Up the middle of a robot's turning base run twelve leads, from 4.5 to 9 mm thick, and this part keeps them apart from the gears and grease round them. Its seat is a flat face on the turning casting, 48 mm across, with a 40 mm bore going 30 mm down. A motor stands beside it on the same level, the edge of its flange 23 mm from the bore's axis. Below, it passes through a gear and shaft with a 44 mm bore, which turn round it at up to 2,500 rpm. A fixed lip seal for a 40 mm shaft lies 131 to 138 mm below the seat and must run on the part to hold the grease. The base turns ±167° at up to 285°/s. Twelve a year.

The seal and the spinning shaft fix the outside at 40 mm, so the wall decides how much room the leads get. I turn it from thicker 6061 tube down to a 2 mm wall, which leaves a 36 mm bore. The squares of the leads' diameters add up to 439 mm² against 1,296, so they fill 34 % and can twist freely. To the spinning shaft 2 mm stays free all round.

The tube reaches 142 mm below the seat, 4 mm past the seal. A collar 44 mm across and 3 mm thick sets that depth, and stays 1 mm clear of the motor's flange. The outside is 0.04 mm under size, for retaining compound in the 40 mm bore.

Bare aluminium would wear under the lip, so the tube is hard anodised. A coat 0.05 mm thick adds 0.05 mm to the diameter, so the outside is turned to 39.91 mm before it and ends at 39.96. At 285°/s the lip rubs at only 0.1 m/s. A 1 mm chamfer at the lower end opens the lip as the tube goes in, and the bore's edges are chamfered so that they don't cut the leads.

The part in CadQuery (millimetres):

```python
"""J1 cable tube."""

import cadquery as cq

LEAD_IN = 0.5
PLAY = 0.04
SEAL_LEAD_IN = 1
LIP_SEALS = {"J1": (40, 80, 7), "J4": (24, 40, 7), "J5": (8, 16, 4)}  # DIN 3760: shaft, seat and width; on the two cable tubes and the wrist's input shaft


def cable_tube(d, length):
    collar = cq.Workplane("XY").circle((d + 4) / 2).extrude(3).faces(">Z").edges().chamfer(LEAD_IN)
    return (
        cq.Workplane("XY")
        .circle((d - PLAY) / 2)
        .extrude(-length)
        .faces("<Z")
        .edges()
        .chamfer(SEAL_LEAD_IN)
        .union(collar)
        .faces(">Z")
        .workplane()
        .hole(d - 4)
        .faces("<Z")
        .edges(cq.selectors.RadiusNthSelector(0))
        .chamfer(LEAD_IN)
        .faces(">Z")
        .edges(cq.selectors.RadiusNthSelector(0))
        .chamfer(1)
    )


result = cable_tube(LIP_SEALS["J1"][0], 142)
```
